Branch circuits in a load center return their neutral wires to terminal bars. This one stands on a raised copper seat. Datum: main centreline of the seat's strip, y along the bar, z 0 on the seat; millimetres.

- Eleven terminals for wires of 14 to 4 AWG, up to 5.9 across, entering from the side. Each has an M6 screw from the front, with a 7.2 mm head.
- About 50 A in all passes into the seat.
- The seat has an M4 thread at y 2.5; that screw's head is 8 across.
- One threaded place for an M5 bonding screw with a 9.5 mm head.
- Plastic walls limit the length to y −53.7 and 55.3. A fork 9.3 wide holds the upper end against turning.
- Dry indoor air of 40 °C.
- 20,000 a year.

Eleven terminals, a fixing screw and a bonding place have to share 109 mm, so the screw heads set the spacing. Heads of 7.2 mm at a pitch of 7.8 mm leave 0.6 mm between them. The larger fixing and bonding heads get wider places, and the bonding head still clears its neighbours by 0.35 mm. The bar comes out 108.4 mm long.

A plain section of 9 x 12.5 mm is extruded in aluminium, sawn, cross-drilled, tapped and tinned. The width fits the fork and leaves 1.5 mm beside each M6 thread.

Wire holes of 6.1 mm take 4 AWG. They lie low, centred 4.5 mm above the seat, which leaves about 5 mm of thread over each wire and 1.45 mm of floor under it. At a terminal 28 mm² of metal remains, so even the bar's whole 50 A would load it with only 1.8 A/mm².

The fixing hole is a plain 4.5 mm, since the thread is in the seat.

CAD program (CadQuery, mm):

```python
"""Inner neutral bar."""

from math import copysign

import cadquery as cq

CLEAR = {2.9: 3.3, 3: 3.5, 4: 4.5, 5: 5.5}  # clearance holes
BAR_W, BAR_H, BAR_PITCH, BAR_ENDS, WIRE_HOLE_D, WIRE_HOLE_Z = 9, 12.5, 7.8, (-53.4, 55), 6.1, 4.5  # 14 to 4 AWG
BAR_PLACES, BAR_TAP = range(-6, 7), 4  # place 0 takes the fixing screw
BOND_TAP = 5
FIX_ROOM, BOND_ROOM = 8.6, 9.6  # along the bar, for the heads of the fixing screw and the bonding screw
ODD_BAR_SHIFT = 2.5
ODD_BAR_EMPTY = -2
WIRE_SCREW_D = 6


def bar_place(place, shift, empty):
    rooms = [{0: FIX_ROOM, empty: BOND_ROOM}.get(i, BAR_PITCH) for i in range(min(place, 0), max(place, 0) + 1)]
    return shift + copysign(sum(rooms) - (rooms[0] + rooms[-1]) / 2, place)


def wire_places(shift, empty):
    return [bar_place(i, shift, empty) for i in BAR_PLACES if i not in (0, empty)]


shift = ODD_BAR_SHIFT
empty = ODD_BAR_EMPTY

wires = wire_places(shift, empty)
wire_holes = (
    cq.Workplane("YZ")
    .pushPoints([(y, WIRE_HOLE_Z) for y in wires])
    .circle(WIRE_HOLE_D / 2)
    .extrude(BAR_W, both=True)
)

bar = (
    cq.Workplane("XY", origin=(0, BAR_ENDS[0], 0))
    .box(BAR_W, BAR_ENDS[1] - BAR_ENDS[0], BAR_H, centered=(True, False, False))
    .edges("|Y")
    .fillet(0.5)
    .cut(wire_holes)
)
bar = (
    bar.faces(">Z")
    .workplane(origin=(0, 0, BAR_H))
    .pushPoints([(0, y) for y in wires])
    .hole(WIRE_SCREW_D, BAR_H - WIRE_HOLE_Z)
    .pushPoints([(0, shift)])
    .hole(CLEAR[BAR_TAP])
    .pushPoints([(0, bar_place(empty, shift, empty))])
    .hole(BOND_TAP)
)

result = bar
```
